- Job: the body of a small round holding electromagnet. It carries the coil's flux to a flat steel workpiece and pulls 25 N through 0.1 mm of air at each pole.
- Datum: the axis, and the plane on which the coil sits (z = 0, poles toward +z).
- Coil: bore 8.3 mm, outside 17.2 mm, top at z = 11.4. Resin covers it to z = 12 and must stay below the poles. It gives 167 ampere-turns hot.
- Locating peg under the coil: 1.2 mm across, reaching z = −1.0 at radius 6.4 mm, opposite the leads.
- Leads: leave radially at z = 1.2 in an oval sleeve 2.9 × 2 mm.
- Bracket: flat, behind the body. A central M3 screw projects 3 to 4.5 mm from it, tightened to 0.8 N·m.
- Workpieces of 100 g must drop when the current stops.
- Room: 22 mm across, 17 mm long. Mass up to 20 g.
- Dry indoor air, up to 100 °C.
- 100,000 a year.

The flux wants soft steel without joints, so back, wall and post are one piece of C10C. Turned from solid it would waste over half the metal. At this volume it is cold-extruded, then annealed so that it lets go, machined, ground on the poles and nickel-plated.

The coil's bore sets an 8 mm post. A 17.6 mm groove clears the coil by 0.2 mm, and a 20 mm outside leaves a 1.2 mm wall. With 0.2 mm edge chamfers the poles have 45 and 47 mm². They need about 0.84 and 0.81 T for 25 N, or 131 of the 167 ampere-turns.

The back is 2.5 mm thick, which gives 63 mm² round the post's root. The M3 thread is blind and 6 mm deep, so the longest screw never bottoms and the upper post stays solid. The groove is 12.5 mm deep, which puts the poles 0.5 mm above the resin. A 3 mm side hole passes the sleeve, and a 1.5 mm hole, 1.2 mm deep, takes the peg.

The part in build123d (millimetres):

```python
"""Pot. Back, rim pole and centre pole in one piece of annealed low-carbon steel, so that no joint lies in the flux.

Here z = 0 is the mounting face; the brief's z = 0, the groove's floor on which the coil sits, is at z = 2.5.
"""

from math import radians, tan
from build123d import *

POT_D = 20
POT_H = 15
BACK_CHAMFER = 0.5
BACK_T = 2.5  # 63 mm2 round the post's root, against the post's own 50
POST_D = 8  # centre pole
GROOVE_D = 17.6  # inside of the rim pole
ROOT_R = 0.3  # corners of the extrusion punch
POLE_CHAMFER = 0.2
THREAD_D = 3  # mounting thread, ISO 261 M3 x 0.5, 6H once plated; the user's screw goes in 3 to 4.5
THREAD_PITCH = 0.5
THREAD_MOUTH_D = 3.6
THREAD_DEPTH = 6
TAP_HOLE_D = THREAD_D - THREAD_PITCH
TAP_HOLE_DEPTH = 7.5
DRILL_POINT = 118
LEAD_HOLE_D = 3
LEAD_HOLE_DEPTH = 1.6  # at full diameter
PEG_HOLE_D = 1.5  # in the groove's floor, opposite the lead hole
PEG_HOLE_DEPTH = 1.2  # at full diameter
PEG_HOLE_MOUTH_D = 2.1
GROOVE_MID_R = (POST_D + GROOVE_D) / 4
TRAY_H = 2.2  # the tray that forms the foot of the coil's bobbin, in which the leads run
OUTER_TAPE_T = 0.1  # between the tray's rims and the groove's floor
BOBBIN_Z = BACK_T + OUTER_TAPE_T
LEAD_HOLE_Z = BOBBIN_Z + TRAY_H / 2  # the leads come in level with the tray's middle
ON_FLOOR = (Align.CENTER, Align.CENTER, Align.MIN)
INTO_LEAD_HOLE = Plane((POT_D / 2, 0, LEAD_HOLE_Z), x_dir=(0, 1, 0), z_dir=(-1, 0, 0))
INTO_PEG_HOLE = Plane((-GROOVE_MID_R, 0, BACK_T), x_dir=(1, 0, 0), z_dir=(0, 0, -1))


def rims(part, diameter, z):
    """The round edges of that diameter at that height."""
    level = part.edges().filter_by(GeomType.CIRCLE).filter_by_position(Axis.Z, z - 0.01, z + 0.01)
    return level.filter_by(lambda edge: abs(2 * edge.radius - diameter) < 0.01)


def drill_tip(diameter):
    return diameter / 2 / tan(radians(DRILL_POINT / 2))


def drilled(diameter, depth):
    """What a twist drill takes out, from the origin along +Z."""
    with BuildPart() as hole:
        with BuildSketch(Plane.XZ):
            Polygon((0, 0), (diameter / 2, 0), (diameter / 2, depth), (0, depth + drill_tip(diameter)), align=None)
        revolve(axis=Axis.Z)
    return hole.part


with BuildPart() as pot:
    Cylinder(POT_D / 2, POT_H, align=ON_FLOOR)
    # coil groove
    with BuildSketch(Plane.XY.offset(BACK_T)):
        Circle(GROOVE_D / 2)
        Circle(POST_D / 2, mode=Mode.SUBTRACT)
    extrude(amount=POT_H - BACK_T, mode=Mode.SUBTRACT)
    fillet(rims(pot, GROOVE_D, BACK_T) + rims(pot, POST_D, BACK_T), ROOT_R)
    chamfer(pot.edges().group_by(Axis.Z)[-1], POLE_CHAMFER)
    chamfer(rims(pot, POT_D, 0), BACK_CHAMFER)
    # blind mounting thread
    add(drilled(TAP_HOLE_D, TAP_HOLE_DEPTH), mode=Mode.SUBTRACT)
    with Locations(Plane.YX):
        CounterSinkHole(THREAD_D / 2, THREAD_MOUTH_D / 2, THREAD_DEPTH, counter_sink_angle=90)
    # lead hole
    with Locations(INTO_LEAD_HOLE):
        add(drilled(LEAD_HOLE_D, LEAD_HOLE_DEPTH), mode=Mode.SUBTRACT)
    # hole for the bobbin's peg
    with Locations(INTO_PEG_HOLE):
        add(drilled(PEG_HOLE_D, PEG_HOLE_DEPTH), mode=Mode.SUBTRACT)
    chamfer(rims(pot, PEG_HOLE_D, BACK_T), (PEG_HOLE_MOUTH_D - PEG_HOLE_D) / 2)

result = pot.part
```
